The front of a pool cleaner's top cover is held down by a buckle that an owner opens with one finger, in chlorinated water and full sun; 40,000 are needed a year. It swings on a 3 mm steel pin, knurled to 3.15 mm in its middle, which must turn with it between cheeks 34.8 mm apart. Measured from the pin, its bed runs along a flat underside 3.8 mm below, round a 19 mm radius, up a front face 28 mm ahead and then back at 45 degrees, widening from 34.8 to 51.8 mm; the cover's catch pocket, 16 mm wide, lies 19 mm ahead and 44 mm up, just in front of a finger hollow, and pulls with up to 12 N when the cleaner is lifted by its hose.

One piece has to be hinge, spring and catch, so it is moulded in acetal, which bends many times and stands water. Plain acetal turns brittle in the sun, and chlorine slowly attacks its surface, so the grade must be a UV-stabilised copolymer. It is a strap 2.7 mm thick that follows the bed, 34 mm wide at the pin and 51 mm at the head.

A barb 14 mm wide and 2 mm deep snaps into the pocket. If the last 28 mm of strap bend by those 2 mm, the strain is about 1 % (1.5 x 2.7 x 2 / 28²). The barb's holding face lies along the line in which the head bends, so the cover's pull doesn't push it open.

The upper edge is hollowed between two ears, so a fingertip gets behind it. Round ribs at 3 mm pitch stand 0.5 mm proud for grip with wet hands. The knuckle's bore is 2.96 mm and grips the pin, with a lead-in at each end. A small slot pierces the underside.

The model, in CadQuery:

```python
"""Buckle, shut, in the frame of the cleaner's body: the origin lies on the wheel axle, x to the cleaner's left, y to the rear, z up. The pin lies at HINGE (y, z)."""

import math
import cadquery as cq

DRAFT = 0.6
PLAY = 0.3  # gap between the strap and its bed
LEAD = 0.6  # lead-in of bores and seats
NOSE = -84
BELLY = -32
NOSE_R = 21
PLENUM_Z = -49
BUCKLE_W = 34
BUCKLE_HEAD_W = 51
BUCKLE_T = 2.7
BUCKLE_SINK = 2
BUCKLE_FLARE_Z, BUCKLE_SHOULDER, BUCKLE_EAR, BUCKLE_NOTCH = 6, (-72, 23), (19, -64), -68.5
BUCKLE_RIBS_FROM, BUCKLE_RIB_PITCH, BUCKLE_RIB_R = -28, 3, 1.1
HINGE = (-53.5, -26.2)
KNUCKLE_R = 3.3
CATCH, CATCH_W, CATCH_H, CATCH_ROOT = (-72.5, 17.9), 14, 2, (-83.2, -8)
KNUCKLE_BORE = 2.96


def bends(corners, inset=0.0):
    """Start, middle and end of the bend at each corner (u, v) or (u, v, radius), the sides moved in by inset."""
    points = [cq.Vector(c[0], c[1]) for c in corners]
    sense = math.copysign(1, sum(a.cross(b).z for a, b in zip(points, points[1:] + points[:1])))
    found = []
    for k, point in enumerate(points):
        come = (point - points[k - 1]).normalized()
        go = (points[(k + 1) % len(points)] - point).normalized()
        turn = math.atan2(come.cross(go).z, come.dot(go))
        left = cq.Vector(-(come + go).y, (come + go).x).normalized()
        point = point + left * (sense * inset / math.cos(turn / 2))
        radius = max(corners[k][2] - inset * sense * math.copysign(1, turn), 0.2) if len(corners[k]) > 2 else 0
        reach = radius * abs(math.tan(turn / 2))
        middle = point + left * math.copysign(radius / math.cos(turn / 2) - radius, turn)
        found.append([(p.x, p.y) for p in (point - come * reach, middle, point + go * reach)])
    return found


def outline(workplane, corners, inset=0.0):
    """A closed outline through the corners, the first of which is sharp."""
    first, *others = bends(corners, inset)
    profile = workplane.moveTo(*first[0])
    for corner, (start, middle, end) in zip(corners[1:], others):
        profile = profile.lineTo(*start)
        if len(corner) > 2:
            profile = profile.threePointArc(middle, end)
    return profile.close()


def both_sides(half):
    """The corners of a symmetric outline, from those on one side."""
    return half + [(-u, *rest) for u, *rest in half[::-1] if u]


def across(x):
    """The plane of the side view, at x."""
    return cq.Workplane("YZ", origin=(x, 0, 0))


STRAP = [(-46, BELLY), (NOSE + 0.8, BELLY, NOSE_R), (NOSE + 0.2, 9.5, 18), (-39, 54.8), (-30, 0)]  # the line of the nose under the buckle


def ramp(value, start, end):
    """Rises smoothly from 0 at start to 1 at end."""
    t = min(max((value - start) / (end - start), 0), 1)
    return t * t * (3 - 2 * t)


def buckle_shape():
    """The buckle's outline: its waist and flare from the front, its ears from above."""
    waist, head, (shoulder_y, shoulder_z), (ear_x, ear_y) = BUCKLE_W / 2, BUCKLE_HEAD_W / 2, BUCKLE_SHOULDER, BUCKLE_EAR
    front = both_sides([(waist, BELLY - 5), (waist, BUCKLE_FLARE_Z, 22), (head, shoulder_z), (head, 45)])
    ears = both_sides([(head + 2, NOSE - 8), (head + 2, shoulder_y - 2.4), (ear_x, ear_y, 1.5), (0, BUCKLE_NOTCH - 1.3, 30)])
    below = cq.Workplane(origin=(0, NOSE - 8, BELLY - 6)).box(
        2 * head + 4, -40 - (NOSE - 8), 6 - BELLY, centered=(True, False, False)
    )
    above = outline(cq.Workplane("XY"), ears).extrude(46)
    return outline(cq.Workplane("XZ", origin=(0, -40, 0)), front).extrude(-NOSE + 8 - 40).intersect(above.union(below))


def catch_profile():
    """The buckle's barb, in line with the way in which its head bends."""
    foot = cq.Vector(*CATCH)
    along = (foot - cq.Vector(*CATCH_ROOT)).normalized()
    out = cq.Vector(-along.y, along.x)
    tip = foot - out * CATCH_H
    return [(p.x, p.y) for p in (foot + out * 1.5, tip, tip + cq.Vector(0.7, 0.7), foot + cq.Vector(3.6, 4.6))]


inner, head = BUCKLE_SINK - PLAY, BUCKLE_HEAD_W / 2 + 1
buckle = outline(across(-head), STRAP, inner - BUCKLE_T).extrude(2 * head)

# grip ribs, spaced evenly from the start of the lower bend
lower, upper, top = bends(STRAP, inner - BUCKLE_T + BUCKLE_RIB_R - 0.5)[1:4]
line = (
    cq.Workplane("XY")
    .moveTo(*lower[0])
    .threePointArc(lower[1], lower[2])
    .lineTo(*upper[0])
    .threePointArc(upper[1], upper[2])
    .lineTo(*top[0])
    .wire()
    .val()
)
length = line.Length()
for k in range(int(length / BUCKLE_RIB_PITCH)):
    y, z, _ = line.positionAt(k * BUCKLE_RIB_PITCH / length).toTuple()
    if y < BUCKLE_NOTCH - 1 and z > BUCKLE_RIBS_FROM:
        half = BUCKLE_W / 2 - 1.6 + (BUCKLE_HEAD_W - BUCKLE_W) / 2 * 0.85 * ramp(z, BUCKLE_FLARE_Z - 3, BUCKLE_SHOULDER[1] + 2)
        buckle = buckle.union(across(-half).moveTo(y, z).circle(BUCKLE_RIB_R).extrude(2 * half))
    elif BUCKLE_NOTCH - 1 <= y < BUCKLE_EAR[1] - 1.5 and z > 0:  # short ones on the ears
        short = BUCKLE_EAR[1] - y
        x0, x1 = BUCKLE_EAR[0] - 2.2 * short + 1, BUCKLE_EAR[0] + 0.8 * short - 2.5
        grip = across(x0).moveTo(y, z).circle(BUCKLE_RIB_R).extrude(x1 - x0)
        buckle = buckle.union(grip).union(grip.mirror("YZ"))

# hollow, widening towards both sides
hollow = outline(across(0), STRAP, inner).extrude(head + 1, taper=-DRAFT)
buckle = buckle.cut(hollow).cut(hollow.mirror("YZ"))
buckle = buckle.cut(
    cq.Workplane(origin=(0, HINGE[0] + 1, PLENUM_Z)).box(
        2 * head + 2, -HINGE[0] - 1, -PLENUM_Z, centered=(True, False, False)
    )
)

# knuckle and barb
y, z, r = *HINGE, KNUCKLE_R
foot = BELLY + inner - BUCKLE_T
knuckle = [(y - r, foot), (y - r, z + r, r - 0.1), (y + r, z + r, r - 0.1), (y + r, z - 2), (y + 1, foot)]
buckle = buckle.union(outline(across(-BUCKLE_W / 2), knuckle).extrude(BUCKLE_W))
buckle = buckle.intersect(buckle_shape())
buckle = buckle.union(across(-CATCH_W / 2).polyline(catch_profile()).close().extrude(CATCH_W))

# bore of the pin, with a lead-in at both ends
buckle = buckle.cut(across(-head).moveTo(*HINGE).circle(KNUCKLE_BORE / 2).extrude(2 * head))
for side in (1, -1):
    lead_in = cq.Solid.makeCone(
        KNUCKLE_BORE / 2 + LEAD,
        KNUCKLE_BORE / 2 - 0.2,
        LEAD + 0.2,
        cq.Vector(side * BUCKLE_W / 2, *HINGE),
        cq.Vector(-side, 0, 0),
    )
    buckle = buckle.cut(cq.Workplane(obj=lead_in))

# slot in the belly
slot = cq.Sketch().rect(3, 9).vertices().fillet(1.2)
buckle = buckle.cut(
    cq.Workplane(origin=(0, HINGE[0] - 11.5, BELLY - 2)).placeSketch(slot).extrude(7, taper=1)
)

result = buckle
```
